Design the foot of a gym machine's seat post. The post is a 90 x 50 mm steel box tube that leans 6 degrees forward, its 90 mm side running across the machine. It stands on a crossmember with a top 90 mm deep and two M12 threads, 72 mm to either side of the post's centre. The user's 1.5 kN comes down through it. A tie holds the post 1.09 m further up, so the foot sees only about 0.6 kN of fore-and-aft thrust. Production is 300 a year.

Because the tie steadies the post higher up, the foot has to carry weight and a small thrust, not the full tipping moment. Two bolts in line are enough for that.

I use an 8 mm S235 plate, 180 x 70 mm, laser cut and deburred. It is 20 mm deeper than the post, which leaves about 10 mm in front and behind for the weld, and it stays within the crossmember's 90 mm top.

The holes are 13.5 mm, 144 mm apart. A 24 mm washer then sits 15 mm clear of the post's side, so the weld doesn't lift it. The holes are plain and round, which places the post to within 0.75 mm. Corners are rounded to 4 mm.

CAD program (FreeCAD, mm):

```python
"""Post plate."""

import FreeCAD as App
import Part
from FreeCAD import Vector

HEAVY_PLATE = 8
CLEAR = {6: 6.6, 8: 9, 10: 11, 12: 13.5}                               # clearance holes
POST_PLATE, POST_BOLTS = (180, 70), 144
SIDES = (1, -1)


def pair(pitch, y=0):
    return [(s * pitch / 2, y) for s in SIDES]


size = POST_PLATE
thick = HEAVY_PLATE
corner = 4
holes = pair(POST_BOLTS)
hole_d = CLEAR[12]

length, width = size
plate = Part.makeBox(length, width, thick, Vector(-length / 2, -width / 2, 0))
uprights = [e for e in plate.Edges if abs(e.Vertexes[0].Z - e.Vertexes[1].Z) > thick / 2]
plate = plate.makeFillet(corner, uprights)

drills = [Part.makeCylinder(hole_d / 2, thick + 2, Vector(x, y, -1)) for x, y in holes]

result = plate.cut(drills)
Part.show(result)
```
